The front console of a desktop machine is a folded sheet, 1.52 mm thick. Design the piece that closes its right end and fixes it to the base.

Datum: the base's upper front corner on its right outer face. I give forward, down. The console's outer outline runs (0, 0), (16, 0), (66, 30), (66, 53), (50, 53), (50, 105), (30, 105). Its inside bends are 1.6 mm, the nose 4 mm. The sheet stops 2.2 mm short of the outer face.

The base's side rail offers two M4 threads, 12 mm deep, facing forward, 6 mm inboard, at 43 and 90 down. The console's M3 screws come up from below, also 6 mm inboard, at (38, 105) and (57, 53). Other parts begin 12.5 mm inboard.

A hand on the nose puts 50 N on this end. It shows, so it matches the painted console. 300 a year.

The cheek has to show a clean edge outside and support the sheet inside, so it is one 12 mm thick piece milled from 6061-T6 in two outlines. A 2 mm rim follows the console's outer face and hides the sheet's cut end, with a 0.2 mm gap. The core behind it is set in by 1.52 mm, so the sheet lies on it flush with the rim.

Two M4 screws go in from the front through 8 mm bores. Their heads seat 20 mm ahead of the rail, so a 30 mm screw fills 10 mm of thread and no long screw is needed. They stand 47 mm apart: 50 N at 66 mm forward pulls the upper one with about 70 N.

The console's M3 threads are cut from below. The lower one is 5.5 mm deep; the upper one opens into a screw bore after 4.5 mm. The cheek is powder coated with the console.

The model, in FreeCAD:

```python
"""Console cheek right."""

import math
import FreeCAD as App
import Part
from FreeCAD import Vector

DOWN = Vector(0, 0, -1)
FRONT = Vector(0, -1, 0)
PITCH = {3: 0.5, 4: 0.7, 5: 0.8, 6: 1.0}
CLEARANCE = {3: 3.4, 4: 4.5, 5: 5.5, 6: 6.6, 8: 8.5}
COUNTERBORE = {3: 6.5, 4: 8, 5: 9.5, 6: 11}
PANEL_T = 1.52
BEND_R = 1.6
PANEL_BEND = PANEL_T + BEND_R
BASE_W = 500
BASE_H = 105
SIDE_PORT_X, SIDE_PORT_Z = 6, (15, 62)  # screw ports
CONSOLE_FLAT, CONSOLE_NOSE, CONSOLE_SLOPE, NOSE_R = 16, 66, 31, 4
CONSOLE_CHIN = 53
CONSOLE_FACE = 50
CONSOLE_RIM, CONSOLE_CHEEK_T = 2, 12
CONSOLE_SCREW_X, CONSOLE_SCREW_Y, CHIN_SCREW_Y = BASE_W / 2 - 6, -38, -57  # from below
CHEEK_SEAT = 20  # metal under the heads of the cheek screws


def drilled(places, way, d, depth):
    """Holes in the faces that look this way."""
    return [Part.makeCylinder(d / 2, depth, place, way * -1) for place in places]


def tapped(places, way, m, depth, blind=False):
    holes = drilled(places, way, m, depth)
    if blind:
        holes += drilled(places, way, m - PITCH[m], depth + 3 * PITCH[m])
    return holes


def counterbored(places, way, m, sink, depth):
    return drilled(places, way, CLEARANCE[m], depth) + drilled(places, way, COUNTERBORE[m], sink)


def rounded(corners):
    """A polygon of (y, z, corner radius)."""
    points = [Vector(0, y, z) for y, z, radius in corners]
    edges = []
    ends = []  # where each corner begins and ends
    arcs = []
    for i, point in enumerate(points):
        radius = corners[i][2]
        if not radius:
            ends.append((point, point))
            arcs.append(None)
            continue
        a = (point - points[i - 1]).normalize()
        b = (points[(i + 1) % len(points)] - point).normalize()
        half = a.getAngle(b) / 2
        reach = radius * math.tan(half)
        start, end = point - a * reach, point + b * reach
        middle = point + (b - a).normalize() * (radius / math.cos(half) - radius)
        ends.append((start, end))
        arcs.append(Part.Arc(start, middle, end).toShape())
    for i, arc in enumerate(arcs):
        if arc:
            edges.append(arc)
        edges.append(Part.LineSegment(ends[i][1], ends[(i + 1) % len(ends)][0]).toShape())
    return Part.Face(Part.Wire(edges))


def beside(line, t):
    """The line that runs t to the left of this one."""
    ways = [Vector(b[0] - a[0], b[1] - a[1], 0).normalize() for a, b in zip(line, line[1:])]
    normals = [Vector(-way.y, way.x, 0) for way in ways]
    mitres = [(a + b) * (1 / (1 + a.dot(b))) for a, b in zip(normals[:1] + normals, normals + normals[-1:])]
    return [(u + t * mitre.x, v + t * mitre.y) for (u, v), mitre in zip(line, mitres)]


NOSE_DROP = (CONSOLE_NOSE - CONSOLE_FLAT) * math.tan(math.radians(CONSOLE_SLOPE))
CONSOLE_LINE = [(0, 0), (-CONSOLE_FLAT, 0), (-CONSOLE_NOSE, -NOSE_DROP), (-CONSOLE_NOSE, -CONSOLE_CHIN), (-CONSOLE_FACE, -CONSOLE_CHIN), (-CONSOLE_FACE, -BASE_H)]
side = 1

line = [*CONSOLE_LINE, (0, -BASE_H)]
rim = rounded([(*p, r) for p, r in zip(line, (0, PANEL_BEND, NOSE_R + PANEL_T, PANEL_BEND, 3, PANEL_BEND, 0))])
core = rounded([(*p, r) for p, r in zip(beside(line, PANEL_T), (0, 2, NOSE_R + 0.5, 2, 3, 2, 0))])

cheek = rim.extrude(Vector(-side * CONSOLE_RIM, 0, 0))
cheek = cheek.fuse(core.extrude(Vector(-side * CONSOLE_CHEEK_T, 0, 0))).removeSplitter()

holes = counterbored([Vector(-side * SIDE_PORT_X, -CONSOLE_NOSE, z - BASE_H) for z in SIDE_PORT_Z], FRONT, 4, CONSOLE_NOSE - CHEEK_SEAT, CONSOLE_NOSE)
holes += tapped([Vector(side * (CONSOLE_SCREW_X - BASE_W / 2), CONSOLE_SCREW_Y, PANEL_T - BASE_H)], DOWN, 3, 5.5, blind=True)
holes += tapped([Vector(side * (CONSOLE_SCREW_X - BASE_W / 2), CHIN_SCREW_Y, PANEL_T - CONSOLE_CHIN)], DOWN, 3, 5.5)
for hole in holes:
    cheek = cheek.cut(hole)

result = cheek.removeSplitter()
Part.show(result)
```
